Pickers on an orchard vehicle climb by a step held between two upright cheeks. Design the step. x runs outward from the cheeks' inner edges, and heights are from the step's top face.

- Cheeks: 4 mm aluminium, leaning apart upward at 9.5° from vertical, 522 mm apart inside at the top face.
- M8 screws come through each cheek at x = 27 and 104, 20 mm down. No spanner fits behind.
- Each cheek's inner edge has a flange, folded inward, whose upper end offers a seat. It is cut square to the leaning cheek: 39 mm down at the cheek, and rising inward at 9.5°.
- Other flanges limit the step to x = 130. It must reach at least 200 mm inward of the cheeks; there is room for 250.
- Load: 2,000 N at x = -170, near one end.
- Wet, muddy boots; mud must fall through.
- 120 a year.

The step overhangs its cheeks by 220 mm, so its ends matter most. A plain end flange would hang on its screws and twist. I fold each end into a channel: down along the leaning cheek, then inward with a 16 mm lip that lies on the flange seat.

The load at x = -170 bends that channel with 2,000 × 170 = 340 N m. At some 38 mm depth in 4 mm sheet its section modulus is about 4,000 mm³, so it sees 85 MPa, half the yield of 5052-H32.

The long edges are folded down as well. Eighteen raised dimples with 24 mm holes grip the boots and drop the mud. They are punched with standard tools, then the sheet is folded.

Clinch nuts M8 in 10.5 mm holes take the screws. These holes lie close to two bends, so they are drilled after folding.

The part in build123d (millimetres):

```python
"""Inner step. The origin is the middle of the flat sheet's underside: the top face lies at z = 4, and the cheeks' inner edges at x = 46.5.
STEP_X and STEP_BOLTS count from the vehicle's middle, 608 mm inward of those edges; STEP_W and CHEEK_UP are heights above the vehicle's deck."""

import math
from build123d import *

cos = lambda a: math.cos(math.radians(a))
tan = lambda a: math.tan(math.radians(a))
SIDES = (-1, 1)
BEND_R = {1: 1.5, 1.2: 1.5, 1.5: 2, 2: 2.5, 3: 4, 4: 5, 6: 8}  # inside radius by sheet thickness
CLINCH = {4: (5.4, 7.9, 2), 6: (8.7, 11, 4), 8: (10.5, 12.7, 5.5)}  # shank, body, height of the self-clinching nuts
CARRIER_Y = 205
CARRIER = 40
CHEEK_T = 4
CHEEK_FLARE = 9.5
CHEEK_UP = -2
CHEEK_Y = CARRIER_Y + CARRIER / 2
STEP_T, STEP_W, STEP_X, STEP_LEG = 4, 238, (388, 735), 24
STEP_BOLTS, STEP_FLAT, STEP_LIP = (635, 712), 20, 16  # its end flanges are channels, whose lips lie on the cheeks' inner flanges
STEP_BEND = STEP_T + BEND_R[STEP_T]
DIMPLE_D, DIMPLE_H, DIMPLE_HOLE, DIMPLE_PITCH = 32, 3, 24, (90, 70)


def outline(*corners):
    """A polygon; a corner (x, y, r) is rounded."""
    with BuildSketch() as shape:
        Polygon(*[c[:2] for c in corners], align=None)
        for x, y, r in (c for c in corners if len(c) == 3):
            fillet(shape.vertices().sort_by_distance((x, y, 0))[0], r)
    return shape.sketch


def holes(points, d):
    """Round holes in the sketch that is open."""
    with Locations(*points):
        Circle(d / 2, mode=Mode.SUBTRACT)


def fold(plane, a, b, angle, t):
    """Bends the sheet that lies on plane along its edge a to b; a positive angle goes up. Gives the plane of the leg, which grows to the left of that edge."""
    a, b, up = plane.from_local_coords(a), plane.from_local_coords(b), plane.z_dir
    along = (b - a).normalized()
    centre = a + up * (t + BEND_R[t] if angle > 0 else -BEND_R[t])
    revolve(Face(Wire.make_polygon([a, b, b + up * t, a + up * t])), Axis(centre, along if angle > 0 else -along), abs(angle))
    turn = Axis((0, 0, 0), along)
    return Plane(centre + (a - centre).rotate(turn, angle), along, up.rotate(turn, angle))


def flange(plane, a, b, angle, t, length, wider=0, through=(), d=0):
    """A bend and its straight leg, with holes at through (along the edge, up the leg)."""
    leg, span = fold(plane, a, b, angle, t), math.dist(a, b)
    with BuildSketch(leg) as shape:
        with Locations((span / 2, length / 2)):
            Rectangle(span + 2 * wider, length)
        if through:
            holes(through, d)
    extrude(shape.sketch, t, dir=leg.z_dir)
    return leg


def turned(*profile):
    """Revolves a profile of (radius, z) about Z."""
    revolve(Plane.XZ * outline(*profile), Axis.Z)


def dimples(columns, rows):
    """Staggered places of the grip holes, about a tread's middle."""
    px, py = DIMPLE_PITCH
    return [((i - (columns - 1 - j % 2) / 2) * px, (j - (rows - 1) / 2) * py) for j in range(rows) for i in range(columns - j % 2)]


def tread(t, half_x, half_y, places, leg, end_angle, end_leg, bolts, hole, lip=0):
    """bolts: x from its middle, and how far down the end flanges; lip: folded inward from these."""
    top, foot = DIMPLE_D / 2, DIMPLE_D / 2 + DIMPLE_H
    with BuildPart() as dimple:
        turned((DIMPLE_HOLE / 2, DIMPLE_H), (top, DIMPLE_H), (foot, 0), (foot, t), (top, t + DIMPLE_H), (DIMPLE_HOLE / 2, t + DIMPLE_H))
    with BuildPart() as plate:
        with BuildSketch():
            Rectangle(2 * half_x, 2 * half_y)
            holes(places, 2 * foot)
        extrude(amount=t)
        with Locations(*places):
            add(dimple.part)
        for s in SIDES:
            end = flange(Plane.XY, (-s * half_x, s * half_y), (s * half_x, s * half_y), -end_angle, t, end_leg, through=[(half_x + s * x, down) for x, down in bolts], d=hole)
            if lip:
                flange(end, (0, end_leg), (2 * half_x, end_leg), -90, t, lip)
            flange(Plane.XY, (s * half_x, s * half_y), (s * half_x, -s * half_y), -90, t, leg)
    return plate.part


STEP_HOLES = [(x - sum(STEP_X) / 2, STEP_FLAT / 2) for x in STEP_BOLTS]
STEP_DIMPLES = dimples(3, 7)
STEP_HALF = ((STEP_X[1] - STEP_X[0]) / 2 - STEP_BEND,
             CHEEK_Y + (STEP_W - STEP_BEND - CHEEK_UP) * tan(CHEEK_FLARE) - (CHEEK_T + STEP_BEND) / cos(CHEEK_FLARE))

result = tread(STEP_T, *STEP_HALF, STEP_DIMPLES, STEP_LEG, 90 + CHEEK_FLARE, STEP_FLAT, STEP_HOLES, CLINCH[8][0], STEP_LIP)
```
